- Joins a vacuum cup to the moving yoke of an air cylinder and leads the vacuum to the cup.
- Datum: the yoke's front face, with an M8 thread on the axis, right through the yoke's 11 mm. Drawn in, the yoke's back stands 1 mm off the cylinder's body.
- The cup's fitting has a G1/4 male thread 9 mm long, a sealing ring and a 19 mm hexagon. It must seat 24 mm in front of the datum.
- A 4 mm tube arrives from the side, on a push-in fitting with an M5 thread 4 mm long and a flat gasket, 6 mm from the datum.
- The cup pulls up to 340 N along the axis; side load about 40 N.
- Rain and recycled wash water.
- Needed: twelve a year.

One piece has to be screw, spacer and vacuum manifold. Twelve a year suits a lathe with a second milling set-up, and 304 bar stands the wash water without a coating that could flake into the air line.

The body is 22 mm across and 24 mm long. An M8 stud of 11 mm enters the yoke and ends flush with its back, 1 mm clear of the cylinder's body, so the wide shoulder seats and takes the side load. The stud's undercut is 6 mm across: 340 N / 28 mm² = 12 MPa.

The front is threaded G1/4, 11 mm deep. Behind it a 7 mm bore runs to 3 mm from the shoulder and meets the M5 side port.

A gasket cannot seal on a round body, so the port lies in a flat 9.5 mm from the axis, about 11 mm wide. Two flats 19 mm apart at the cup end take the same spanner as the cup's fitting.

CAD program (OpenSCAD, mm):

```openscad
// Cup stem.

$fn = 96;

STEM_D = 22;
STEM_L = 24;
STEM_STUD = 11;
STEM_PORT = 6;
STEM_FLATS = [19, 10];  // across the flats, length
G14 = 13.16;
SIDES = [-1, 1];
eps = 0.01;

// A hole down along -z from its mouth at the origin.
module drill(d, depth) {
    translate([0, 0, -depth])
        cylinder(d = d, h = depth + eps);
}

// Revolves the outline (diameter, z) about z.
module turned(points) {
    rotate_extrude()
        polygon([for (p = points) [p[0] / 2, p[1]]]);
}

module cup_stem(stud) {
    flat = STEM_FLATS[0] / 2;

    difference() {
        turned([
            [0, -stud], [7, -stud], [8, 0.5 - stud], [8, -2], [6, -2], [6, 0],
            [STEM_D, 0], [STEM_D, STEM_L - 0.5], [STEM_D - 1, STEM_L], [0, STEM_L]
        ]);

        translate([0, 0, STEM_L]) {
            drill(G14, 11);
            drill(11.8, 14);
            drill(7, STEM_L - 3);
        }

        // the fitting's gasket seals on this flat
        translate([-STEM_D / 2, flat, -eps])
            cube([STEM_D, STEM_D - flat, 2 * STEM_PORT + eps]);
        translate([0, flat, STEM_PORT])
            rotate([-90, 0, 0])
                drill(5, flat - 2);

        // for a spanner
        for (s = SIDES)
            translate([s * (flat + STEM_D) / 2, 0, STEM_L - STEM_FLATS[1]])
                translate([-(STEM_D - flat) / 2, -STEM_D / 2, 0])
                    cube([STEM_D - flat, STEM_D, STEM_FLATS[1] + eps]);
    }
}

cup_stem(STEM_STUD);
```
